- Carries the lid of a benchtop centrifuge. Datum: middle of the hinge, x along its axis; mm.
- Fixed bracket: two lugs with 5.00 bores, outer faces at x ±31.9.
- Lid: two arms with 5.00 bores, x ±33.9 to about ±42. An M3 set screw in the left arm, at x −37.7, must hold the pin, which turns with the lid.
- Collar: 6.5 across, 3 wide, bore 5.00, centred at x −11 and secured by a 1.5 cross pin.
- Between each lug and its arm: a fibre washer, bore 5.3, and a disc spring, bore 5.2, which brake the lid.
- Fitted from one side through all four bores.
- Motion: 92 degrees, many times a day.
- Worst load: 1.0 kN across one arm if the rotor bursts; the lid must stay attached.
- Wiped with 70% ethanol. Yearly need: 3,000.

Ethanol wipes and a visible place call for stainless steel; 303 turns easily. The pin is 84 mm long, so it ends flush with the arms. It is ground to 4.95 mm, which leaves 0.05 mm of play and lets it slide through all four bores.

A groove 3.4 mm wide and 4.4 mm across at its floor lies under the set screw. The screw locks the pin endways, and any burr it raises stays below the running surface. A 1.5 mm cross hole at x −11 takes the collar's pin. The pin has no other groove, since no clip or ring sits on it: the cross pin alone secures the collar. Both ends have 0.4 mm chamfers for threading through the washers.

In a burst, 1.0 kN shears the pin at only 52 MPa. Taken at the arm's middle, 6 mm from the lug, it would bend the pin past yield. A bent pin is accepted there, since it still holds the lid; the burst test must show it.

CAD program (build123d, mm):

```python
"""Hinge pin, drawn along z, which is the brief's x; the origin is the middle of the hinge."""

from build123d import *

UP = (Align.CENTER, Align.CENTER, Align.MIN)
CUT = Mode.SUBTRACT
PIN_D = 5
PIN_PLAY = 0.05
PIN_L = 84
ARM_X = 37.7
COLLAR_X = -11
COLLAR_PIN = 1.5
PIN_GROOVE = (-ARM_X - 1.7, -ARM_X + 1.7, 4.4)  # from, to, floor; it takes the set screw


def make_ring(bore_d, outside, height):
    with BuildPart() as ring:
        Cylinder(outside / 2, height, align=UP)
        if bore_d:
            Hole(bore_d / 2)
    return ring.part


with BuildPart() as pin:
    Cylinder((PIN_D - PIN_PLAY) / 2, PIN_L)
    chamfer(pin.edges().filter_by(GeomType.CIRCLE), 0.4)
    start, end, floor = PIN_GROOVE
    with Locations((0, 0, start)):
        add(make_ring(floor, 2 * PIN_D, end - start), mode=CUT)
    with Locations(Location((0, 0, COLLAR_X), (90, 0, 0))):
        Cylinder(COLLAR_PIN / 2, 10, mode=CUT)

result = pin.part
```
